A pool robot sweeps the floor ahead of its suction slot with a rotating brush. This part is the brush's working surface.

- It fits over a twelve-sided tube, 50 mm across flats and 217.8 mm long, between two 60 mm end flanges whose faces are 219 mm apart.
- Brush axis: 56.3 mm above the pool floor. The hood round the brush has a radius of 58.5 mm.
- Speed 38 rpm in either direction, torque at most 0.5 N m. The brush turns with a front wheel, and the robot moves about 330 mm per turn.
- It must touch the floor lightly, follow tiles and joints, and leave no unswept stripe.
- It must not slip on the tube, and should be replaceable without glue.
- Surfaces: tile, liner and painted concrete, which must not be scratched. Chlorinated water.
- Yearly need: 30,000.

A soft one-piece moulding in TPE wipes without scratching and needs no bristles set one by one.

The sleeve is 219 mm long with a twelve-sided bore of 49.5 mm across flats. Stretched by 1 %, it grips the 50 mm tube, and the flats carry the torque without glue. Its wall is about 2.5 mm.

Twelve fins, one on each flat and 1.8 mm thick, reach a radius of 57.3 mm as moulded, and 57.5 mm once the sleeve is stretched over the tube. There they press 1.2 mm into the floor and still clear the hood by 1 mm.

Slits divide each fin into tabs about 22 mm wide, so that each tab follows its own tile. The slits start about 8 mm above the fin's root and widen from 2 to 3 mm. In the next fin they are shifted by half a tab, to sweep the stripe that the last one missed.

At 38 rpm that does not succeed. The brush almost rolls along: its fins land 28 mm apart on the floor and each wipes less than 10 mm, so a single pass leaves unswept stripes across the robot's way. More fins don't cure this. While a fin touches the floor, its tip goes back 23.4 mm and the robot goes forward 21.5 mm, so only 1.9 mm of wiping is sure. With the fin's own 1.8 mm that makes 3.7 mm, and 330 mm per turn would take about 90 fins, which would stand almost without a gap at their roots.

The need for no unswept stripe is therefore not met, and no sleeve of such fins meets it at the brief's 38 rpm. The lead engineer has to choose between a faster brush and stripes after a single pass. The faster brush needs a gear between wheel and brush that turns it 3.5 times as fast as the wheel, at about 133 rpm. The fins then land 8 mm apart and each wipes 17 mm, so that two of them cross every spot. For the brush's 0.5 N m, such a gear takes at least 1.75 N m from the wheel. It is the better choice, since only it meets the need, and the sleeve stays the same with it.

The mould parts along the fins, which bend as they leave it.

CAD program (CadQuery, mm):

```python
"""Brush sleeve, its axis along z and its middle at the origin. Twelve rows of slit fins wipe the floor, each row's slits between its neighbours'."""

import math
import cadquery as cq

PITCH = 10.4
FRONT_TEETH = 31
CLEAT_TOP = 5.0
FRONT_R = FRONT_TEETH * PITCH / math.tau
BRUSH_L = 219
CORE_AF = 50
FINS = 12
FIN_T = 1.8
FIN_TABS = 9
FIN_PRESS = 1


def polar(r, degrees):
    return (r * math.cos(math.radians(degrees)), r * math.sin(math.radians(degrees)))


def twelve(across_flats):
    """The brush core's twelve-sided section."""
    return [polar(across_flats / 2 / math.cos(math.pi / FINS), k * 360 / FINS + 180 / FINS) for k in range(FINS)]


root, tip, end, tab = CORE_AF / 2 + 1, FRONT_R + CLEAT_TOP + FIN_PRESS, BRUSH_L / 2, BRUSH_L / FIN_TABS

sleeve = (
    cq.Workplane("XY")
    .polyline(twelve(CORE_AF + 4.4)).close()
    .polyline(twelve(CORE_AF - 0.5)).close()
    .extrude(end, both=True)
)

for k in range(FINS):
    slits = [z for n in range(FIN_TABS + 1) if abs(z := -end + tab * (n + k % 2 / 2)) < end - 1]
    comb = [(root, end), (root, -end), (tip, -end)]
    for z in slits:
        comb += [(tip, z - 1.5), (root + 9, z - 1), (root + 9, z + 1), (tip, z + 1.5)]
    comb.append((tip, end))
    fin = cq.Workplane("XZ").polyline(comb).close().extrude(FIN_T / 2, both=True)
    sleeve = sleeve.union(fin.rotate((0, 0, 0), (0, 0, 1), k * 360 / FINS))

result = sleeve
```
